Each driven wheel of the cart runs between two bearing housings that bolt up under a seat in the welded frame. Design that seat, one shape for both sides.

Datum: the wheel's centre, x outward, y along the cart. The wheel is 350 in diameter and 180 wide. Above the seat, 115 over the axle, lie the underside of a main beam (x -260 to -110), cross ribs 10 thick at y ±260, and a 20 mm wall at x 105 to 125. The skirt's inner face is at x 235. The housings' feet are 320 long and 70 wide, centred on x ±145, each with M20 bolts at y ±125. Over the inner housing's bolts the beam has 22 mm holes, in which a tap can run out. The outer housing alone holds the axle endways.

The wheel pushes up with 64 kN, and 94 kN for a moment. In a skid, 38 kN also act sideways at the floor. The welded frame is too big for our mills. 240 a year.

The seat has to spread two housing loads into beam, wall, ribs and skirt, and hold M20 threads. I choose 25 mm S235 plate, laser cut to 485 x 550. It reaches from x -250, under the main beam, to the skirt, and runs 15 mm past the middle of each rib, which leaves a ledge for the weld.

The outer housing is the harder case. In a skid it takes 32 + 38 x 175 / 290 = 55 kN, 30 mm from the wall in a span of 120 to the skirt. The 38 kN also reach it at the axle, 90 mm under the seat, and twist its foot with 3.4 kN m. The skirt then holds (55 x 30 + 38 x 90) / 120 = 42 kN, which bends the plate with 42 x 90 = 3.8 kN m at the foot's middle. Over the foot's length less two holes, that is about 130 MPa; S235 of this thickness yields at 225.

The underside lies 90 mm above the axle, where the wheel is 300 long. A window of 210 x 330 clears it by 15 mm on every side.

The four M20 holes are tapped after welding, through a jig, so welding doesn't shift them. The plate is symmetrical about the axle line, so half a turn makes a left one into a right one.

The part in CadQuery (millimetres):

```python
"""Drive seat. The origin lies on its underside, 90 mm above the wheel's centre."""

import cadquery as cq

WIDTH = 2000
PLATE = 10
SLAB = 25
PROUD = 5  # the deck's edge over the skirts
SIDE = WIDTH / 2 - PROUD
IN_X = SIDE - PLATE
TRACK = 1500
DRIVE_Y = -1000
WHEEL_RIBS = 260  # from the drive axle to the rib on either side
RIB_Y = [DRIVE_Y - WHEEL_RIBS, DRIVE_Y + WHEEL_RIBS, -480, *(-225 + 355 * k for k in range(4))]
SEAT_X, SEAT_WINDOW, SEAT_LAP = 500, (210, 330), 15
SEAT_FROM = RIB_Y[0] - SEAT_LAP
SEAT_TO = RIB_Y[1] + SEAT_LAP
HOUSING_U = 110
HOUSING_W = 70
FOOT_BOLTS = 250
SIDES = (-1, 1)

HOUSING_MID = HOUSING_U + HOUSING_W / 2
SEAT_TAPS = [(u * HOUSING_MID, s * FOOT_BOLTS / 2) for u in SIDES for s in SIDES]


def make_drive_seat():
    window = cq.Workplane("XY").rect(*SEAT_WINDOW).extrude(SLAB).edges("|Z").fillet(13)
    taps = cq.Workplane("XY").pushPoints(SEAT_TAPS).circle(20 / 2).extrude(SLAB)
    return (
        cq.Workplane("XY", origin=(SEAT_X - TRACK / 2, 0, 0))
        .box(IN_X - SEAT_X, SEAT_TO - SEAT_FROM, SLAB, centered=(False, True, False))
        .cut(window)
        .cut(taps)
    )


result = make_drive_seat()
```
